- Hood over the drive end of a slat conveyor, so that nobody gets a hand between slats and sprockets.
- Datum: the deck's top face, the hood's outer wall, and the middle of its length.
- The slats' tops run 35 above the deck and come in from the open side. They turn down round a shaft 280 in from the outer wall, where their corners rise to 41. Each has four pockets, 66 wide and open right through.
- Slats and chains together are 1,248 wide. They pass 24 from the front end wall (-y) and 124 from the rear one, with bare deck between.
- The machine's light curtain and locked door keep people away from the running slats, except in set-up mode, when someone may stand beside them with the enabling switch in hand.
- Two separate end walls close it; their inner faces are 1,396 apart.
- A rubber strip, backed by a bar, hangs along the edge over the incoming slats. Four M6 screws hold it, 215 and 645 either side of the middle.
- Another frame begins 500 in from the outer wall.
- Load: a hand leaning on it. It is hosed down now and then.
- Six needed yearly.

Two folds make the hood's shell from one 2 mm sheet: an upright wall 86 high, a roof, and a lip. A square tube and two end plates are welded to it. Laser and press brake suit six a year, and painted S235 is enough, since no bottle touches it.

The roof falls from 86 at the wall to 60 at the open side. Over the shaft its underside is still about 65 up, 24 clear of the slats' corners. The fall brings the open edge low, where a level roof would leave a tall gap.

At 378 mm the sheet turns down at 45 degrees into a lip about 25 long. It ends some 6 mm above the slats, a gap that the rubber strip then narrows to about 2. Fingers lying in a pocket would still be carried under the strip; only the light curtain and the locked door keep them away. In set-up mode neither does, so the slats may then only creep, and must stop when the enabling switch is let go.

The lip also stiffens the free edge, 1,396 mm long, but not enough for a leaning hand. With the lip's 4,300 mm4 or so alone, held at its ends, the edge would sink over 12 mm under 200 N at its middle, and press the strip and its bar onto the running slats. So a 40 x 40 x 2 square steel tube, 1,400 long and closed at its ends, is welded along the top of the roof just behind the lip's fold, and rests on both end walls. With the tube's 69,000 mm4 the edge sinks about 0.8 mm, less than the gap of 2 under the strip. A 4 mm hole through the roof lets air out of the tube while its ends are welded shut. Hose water that the tube holds back runs off at its ends.

The lip also carries the strip. Its four 6.6 holes lie 16 mm down the slope, so the strip's bar can be screwed up from the outside.

The length is that between the end walls, so the sheet butts against both and is welded along its edges.

Beside the chains the strip alone would leave a hole under it, 37 high and 124 wide at the rear end and 24 wide at the front, and the sprockets' teeth begin only about 55 further in. So a 2 mm plate closes it at each end, upright on the deck 370 in from the outer wall, 58 high, and welded to roof and end wall: 116 wide at the rear and 16 at the front. That leaves 8 beside each chain and 10 over it, too little for a hand. A finger could still get in there, and like one in a pocket it is left to the light curtain, the locked door and the creeping slats. The strip and its bar hang just in front of the plates, and go in from below before the hood is set on the deck.

The model, in CadQuery:

```python
"""Sloping cover."""

import math
import cadquery as cq

BOTH = (-1, 1)
CLEAR = {5: 5.5, 6: 6.6, 8: 9, 10: 11, 12: 13.5, 16: 17.5}  # ISO 273 medium
PANEL_T = 2
COVER_X = (-1110, -732)
COVER_Y = (-650, 750)
COVER_H = (86, 60)
COVER_LIP = 18
SKIRT_SCREW_DOWN = 16
SKIRT_SCREW_Y = (-645, -215, 215, 645)
EDGE_TUBE = 40
EDGE_TUBE_WALL = 2
EDGE_TUBE_BACK = 28  # from the lip's fold to the tube's middle
EDGE_TUBE_VENT = 4
END_PLATE_X = 370
END_PLATE_H = 58
END_PLATE_W = (16, 116)  # front and rear, as far as the bare deck reaches


def slant(degrees):
    """The direction that dips so far from +x."""
    return cq.Vector(math.cos(math.radians(degrees)), 0, -math.sin(math.radians(degrees)))


def folded(points, t, radius, half_width):
    """A bent sheet. One face runs through the points, and the metal lies to the left of it, inside the bends."""
    face = [cq.Vector(x, y, 0) for x, y in points]
    ways = [(b - a).normalized() for a, b in zip(face, face[1:])]
    lefts = [cq.Vector(-w.y, w.x, 0) for w in ways]
    back = [p + (a + b) * (t / (1 + a.dot(b))) for p, a, b in zip(face, lefts[:1] + lefts, lefts + lefts[-1:])]
    sheet = cq.Workplane("XZ").polyline([(p.x, p.y) for p in face + back[::-1]]).close().extrude(half_width, both=True)
    for corners, r in ((back, radius), (face, radius + t)):
        first, second = [cq.selectors.NearestToPointSelector((p.x, 0, p.y)) for p in corners[1:-1]]
        sheet = sheet.edges("|Y").edges(first + second).fillet(r)
    return sheet


COVER_SECTION = [(COVER_X[1] - COVER_X[0] + COVER_LIP, COVER_H[1] - COVER_LIP), (COVER_X[1] - COVER_X[0], COVER_H[1]), (0, COVER_H[0]), (0, 0)]
FOLD = (COVER_SECTION[1][0], 0, COVER_H[1])
COVER_LIP_AT = cq.Plane(FOLD, slant(45), slant(-45))
ROOF_FALL = math.degrees(math.atan2(COVER_H[0] - COVER_H[1], COVER_X[1] - COVER_X[0]))
ROOF_AT = cq.Plane(FOLD, slant(ROOF_FALL), slant(ROOF_FALL - 90))
EDGE_TUBE_AT = cq.Plane(ROOF_AT.toWorldCoords((-EDGE_TUBE_BACK, 0, EDGE_TUBE / 2)), slant(ROOF_FALL), slant(ROOF_FALL - 90))


def make_sloping_cover():
    long, bore = COVER_Y[1] - COVER_Y[0], EDGE_TUBE - 2 * EDGE_TUBE_WALL
    cover = folded(COVER_SECTION, PANEL_T, 4, long / 2 - PANEL_T)

    # bears a leaning hand; its ends are shut, and rest on the end walls
    tube = (
        cq.Workplane(EDGE_TUBE_AT)
        .box(EDGE_TUBE, long, EDGE_TUBE)
        .cut(cq.Workplane(EDGE_TUBE_AT).box(bore, long - 2 * EDGE_TUBE_WALL, bore))
    )
    cover = cover.union(tube)

    # vent, down through the roof
    cover = cover.cut(cq.Workplane(EDGE_TUBE_AT).circle(EDGE_TUBE_VENT / 2).extrude(-EDGE_TUBE))

    # close the open side beside the chains; drawn 1 higher, into the roof, for the weld
    for s, wide in zip(BOTH, END_PLATE_W):
        plate = cq.Workplane("XY").box(PANEL_T, wide, END_PLATE_H + 1)
        cover = cover.union(plate.translate((END_PLATE_X + PANEL_T / 2, s * (long / 2 - PANEL_T - wide / 2), (END_PLATE_H + 1) / 2)))

    screws = (
        cq.Workplane(COVER_LIP_AT)
        .pushPoints([(SKIRT_SCREW_DOWN, y) for y in SKIRT_SCREW_Y])
        .circle(CLEAR[6] / 2)
        .extrude(-PANEL_T)
    )
    return cover.cut(screws)


result = make_sloping_cover()
```
